- Double gear before a servo's output, free on a fixed steel pin of 1.5 mm. Heights in mm from the gear below, on which it rests.
- Drives: 32-tooth acetal gear, module 0.5, 25 degrees, no shift or thinning, centre 11.25 away, from -0.1 to 4.1. Above that gear stands a 7.2 hub.
- Driven by: 10-tooth acetal pinion, module 0.4, 20 degrees, shift +0.4, 9.0 away on the opposite side, from 4.1 to 7.3. Under it, a crown 9.4 across ends at 4.1.
- Ratios: 13:32 out, 35:10 in.
- Roof at 7.9. A boss 3.6 across, which supports the pin, comes down from it to 5.5.
- At stall it passes on about 0.15 N m.
- Greased, -20 to 60 °C; 200,000 a year.

The 13-tooth pinion carries 154 / 3.25 = 47 N at stall. I mould the gear in PA6-GF30, stiffer and stronger than the acetal on both sides of it. Being the stronger partner, it gives up the backlash: its teeth are thinned by 0.1 module and the acetal ones stay full.

The pinion is 4.5 mm long and the 35-tooth wheel above it 2.8 mm. The wheel starts 0.4 mm over the neighbouring crown and output gear, and clears the output's hub by 0.4 mm.

The roof's boss enters a recess 4.2 mm wide and 2.0 mm deep, with 0.2 mm of end play. That still leaves 5.3 mm of bore on the pin. A shallow dish under the wheel relieves its web. Both rings of teeth are formed in the same mould half, so they share one axis. The gate sits in a pocket on top, where its mark touches nothing.

CAD program (build123d, mm):

```python
"""Third gear."""

import math
from collections import namedtuple
from build123d import *

ROOT_R = 0.3  # inside corners
Stage = namedtuple("Stage", "module pinion wheel pressure_angle shift pinion_thinning wheel_thinning")
STAGE_3 = Stage(0.4, 10, 35, 20, 0.4, 0, 0.1)
STAGE_4 = Stage(0.5, 13, 32, 25, 0, 0.1, 0)
GEAR_BORE = 1.54
PIN_LEAD_IN = 0.2
THIRD_FACE = 2.8
THIRD_H = 7.3
THIRD_RECESS, THIRD_DISH = (4.2, 2.0), (8.4, 10.8, 1.0)
THIRD_GATE_X = 3.5
GEAR_GATE_POCKET = (2.0, 0.3)


def level(z):
    return Plane.XY.offset(z)


def downward(sketch):
    """The same sketch facing down, so that it is extruded and drafted toward the bottom."""
    return [-face for face in sketch.faces()]


def circles(part, z, *diameters):
    """The circular edges of these diameters at height z."""
    return part.edges().filter_by(GeomType.CIRCLE).filter_by(lambda e: abs(e.arc_center.Z - z) < 0.01 and any(abs(2 * e.radius - d) < 0.1 for d in diameters))


def tip_radius(stage, pinion=False):
    return stage.module * (stage.pinion / 2 + 1 + stage.shift if pinion else stage.wheel / 2 + 1 - stage.shift)


def disc(z, diameter, x=0.0):
    with BuildSketch(level(z)) as sketch:
        with Locations((x, 0)):
            Circle(diameter / 2)
    return sketch.sketch


def ring(z, inner, outer):
    with BuildSketch(level(z)) as sketch:
        Circle(outer / 2)
        Circle(inner / 2, mode=Mode.SUBTRACT)
    return sketch.sketch


def teeth(z, stage, pinion=False, gap_first=False):
    """Involute teeth with round roots. A tooth points along +X, or with gap_first a gap along -X."""
    count, shift, thinning = (stage.pinion, stage.shift, stage.pinion_thinning) if pinion else (stage.wheel, -stage.shift, stage.wheel_thinning)
    module, pressure = stage.module, math.radians(stage.pressure_angle)
    base_r = module * count / 2 * math.cos(pressure)
    tip_r = tip_radius(stage, pinion)
    root_r = tip_r - 2.25 * module
    foot_r = max(base_r, root_r + 0.25 * module)
    pitch = 2 * math.pi / count

    def half_tooth(r):
        roll = math.acos(min(base_r / r, 1))
        return (math.pi / 2 + 2 * shift * math.tan(pressure) - thinning) / count + math.tan(pressure) - pressure - math.tan(roll) + roll

    def polar(r, angle):
        return r * math.cos(angle), r * math.sin(angle)

    radii = [foot_r + (tip_r - foot_r) * share for share in (0, 0.2, 0.55, 1)]
    middle = gap_first * (math.pi + pitch / 2)
    rising = [polar(r, middle - half_tooth(r)) for r in radii]
    falling = [polar(r, middle + half_tooth(r)) for r in reversed(radii)]
    with BuildLine() as tooth:
        Spline(rising)
        ThreePointArc(rising[-1], polar(tip_r, middle), falling[0])
        Spline(falling)
        ThreePointArc(falling[-1], polar(root_r, middle + pitch / 2), polar(foot_r, middle + pitch - half_tooth(foot_r)))
    with BuildSketch(level(z)) as outline:
        make_face([edge.rotate(Axis.Z, 360 * k / count) for k in range(count) for edge in tooth.edges()])
    return outline.sketch


wheel_z = THIRD_H - THIRD_FACE
with BuildPart() as gear:
    extrude(teeth(0, STAGE_4, pinion=True, gap_first=True), amount=wheel_z)
    extrude(teeth(wheel_z, STAGE_3), amount=THIRD_FACE)
    extrude(ring(wheel_z, *THIRD_DISH[:2]), amount=THIRD_DISH[2], mode=Mode.SUBTRACT)
    extrude(disc(THIRD_H, THIRD_RECESS[0]), amount=-THIRD_RECESS[1], mode=Mode.SUBTRACT)
    fillet(circles(gear, wheel_z + THIRD_DISH[2], *THIRD_DISH[:2]) + circles(gear, THIRD_H - THIRD_RECESS[1], THIRD_RECESS[0]), ROOT_R)
    extrude(disc(0, GEAR_BORE), amount=THIRD_H, mode=Mode.SUBTRACT)
    chamfer(circles(gear, 0, GEAR_BORE), PIN_LEAD_IN)
    extrude(downward(disc(THIRD_H, GEAR_GATE_POCKET[0], THIRD_GATE_X)), amount=GEAR_GATE_POCKET[1], taper=30, mode=Mode.SUBTRACT)

result = gear.part
```
